The user fills a cleaning robot's tank through a hole in its underside and must be able to close it with wet fingers, without losing the stopper.

1. Tank wall: flat polycarbonate, 1.4 mm thick.
2. Filling hole: 6 mm. Take its centre as the origin.
3. A second hole of 2.4 mm, 16.5 mm away in −y, is free for holding the part to the tank.
4. The tank's flat face ends 5.5 mm from the origin in +x. The robot's underside goes on 1.4 mm above it, to 10.1 mm; there its edge rounds up with a radius of 1.5 mm into the side wall, 11.6 mm from the origin, and leaves room for a fingernail.
5. A turning pad passes 4.6 mm below the face. Nothing may touch it. It covers the hole, so the user takes it off to fill the tank.
6. Water pressure: about 1 kPa, with the robot in any attitude.
7. It is opened before most cleaning runs.
8. Quantity: 50,000 a year.

Frequent opening and a seal at low pressure suit a soft one-piece stopper, so I press it in silicone.

The neck is 6.4 mm in a 6 mm hole and seals by that squeeze. A bead of 7 mm behind the wall holds it in, and a tapered nose leads it into the hole. The neck is hollow from the tank side, so it gives way under a thumb.

Outside there is only a 1 mm flange, which leaves 3.6 mm to the turning pad. A tab 7 mm wide reaches 11.5 mm from the centre, 1.4 mm past the robot's flat underside, where a fingernail can get behind it.

A strap 2.5 mm wide runs to the second hole. Its stud is 2.7 mm in a 2.4 mm hole, so it seals too, and a 3.6 mm barb keeps it there when the plug is pulled. Bead and barb are small enough to strip out of the mould.

The model, in OpenSCAD:

```openscad
// Filler plug.

$fn = 96;

TANK_WALL = 1.4;
FILLER_D = 6;
TETHER_L = 16.5;
TETHER_D = 2.4;

r = FILLER_D / 2;
pin = TETHER_D / 2;
top = TANK_WALL;
flange = 1;  // thickness of the flange, tab and tether

module oblong(x0, x1, y0, y1, r = 0) {
    offset(r = r) offset(delta = -r)
        translate([x0, y0]) square([x1 - x0, y1 - y0]);
}

module plug_body() {
    rotate_extrude()
        polygon([
            [0, -flange], [r + 1.6, -flange], [r + 1.6, 0], [r + 0.2, 0],
            [r + 0.2, top], [r + 0.5, top + 0.3], [r - 0.3, top + 1.6],
            [r - 1.3, top + 1.6], [r - 1.4, 0.3], [0, 0.3]
        ]);
}

module tab_and_tether() {
    translate([0, 0, -flange])
        linear_extrude(flange) {
            oblong(0, 11.5, -3.5, 3.5, 2.5);
            oblong(-1.25, 1.25, -TETHER_L, 0);
            translate([0, -TETHER_L]) circle(d = 5);
        }
}

module stud() {
    rotate_extrude()
        polygon([
            [0, -flange], [pin + 0.15, -flange], [pin + 0.15, top],
            [pin + 0.6, top], [pin - 0.4, top + 1.6], [0, top + 1.6]
        ]);
}

// its tab stands out past the edge of the tank's flat face, and a barbed stud tethers it; drawn at its free size
union() {
    plug_body();
    tab_and_tether();
    translate([0, -TETHER_L, 0]) stud();
}
```
